We need the working face of an optical table: the upper skin of a bonded honeycomb top. Optics screw to it with M6 threads, and magnetic bases must hold on it.

From the centre of the face, x lengthwise:
- Closed cups are glued underneath, 58 × 38 at 25 mm pitch, centred. Their floors lie 23.5 mm below the skin's underside; screws may reach 25 mm below the face.
- A honeycomb core, 1450 × 950 × 188 mm, is glued beneath, then a 6 mm steel lower skin of 1500 × 1000 mm.
- The side walls' outer faces are at x ±744 and y ±494.
- A stainless earth rod is welded underneath at x 350, y −473.

Equipment of 1200 kg, evenly spread, gives 11 800/1 500 000 = 0.0079 N/mm². The top's first resonance must exceed 150 Hz. Flatness: 0.1 mm over any 600 × 600 mm. Indoors, 10 to 40 °C; isopropanol, water and immersion oil get spilt. 300 a year.

Magnets and spills together settle the material: stainless 430 is magnetic and resists the liquids, while 304 would not hold the bases. It can stay bare, so it also conducts to the earth rod.

The skin matches the lower one at 1500 × 1000 mm and 6 mm. Two such skins with their middles 194 mm apart give 6 × 194²/2 = 113 000 mm⁴ per millimetre of width. That stiffness keeps the resonance high; the frequency is still to be tested.

The thickness also serves the threads. Below a 0.5 mm deep countersink, 5.5 mm of M6 remains, slightly more than a standard nut's 5.2 mm. Screws have 6 + 23.5 = 29.5 mm before they touch a cup.

The 2204 holes sit over the cups and leave 37.5 mm borders. The blank is laser cut, then a portal mill drills, countersinks and taps it. The 7 mm countersinks keep thread burrs below the face. Grinding waits until the top is bonded, because gluing could spoil a face that was finished earlier.

CAD program (build123d, mm):

```python
"""Top skin. The origin is at the centre of its underside; the working face is up, at z = 6."""

from build123d import *

LENGTH = 1500
WIDTH = 1000
SKIN, SKIN_R, SKIN_EDGE, COUNTERSINK = 6, 3, 0.4, 7
GRID, COLUMNS, ROWS, M6 = 25, 58, 38, 6  # mates: table holes M6 at 25


def skin():
    with BuildPart() as p:
        with BuildSketch():
            RectangleRounded(LENGTH, WIDTH, SKIN_R)
        extrude(amount=SKIN)
    return p.part


with BuildPart() as p:
    add(skin())
    chamfer(p.edges().group_by(Axis.Z)[-1], SKIN_EDGE)
    with Locations((0, 0, SKIN)), GridLocations(GRID, GRID, COLUMNS, ROWS):
        CounterSinkHole(M6 / 2, COUNTERSINK / 2, depth=2 * SKIN, counter_sink_angle=90)

result = p.part
```
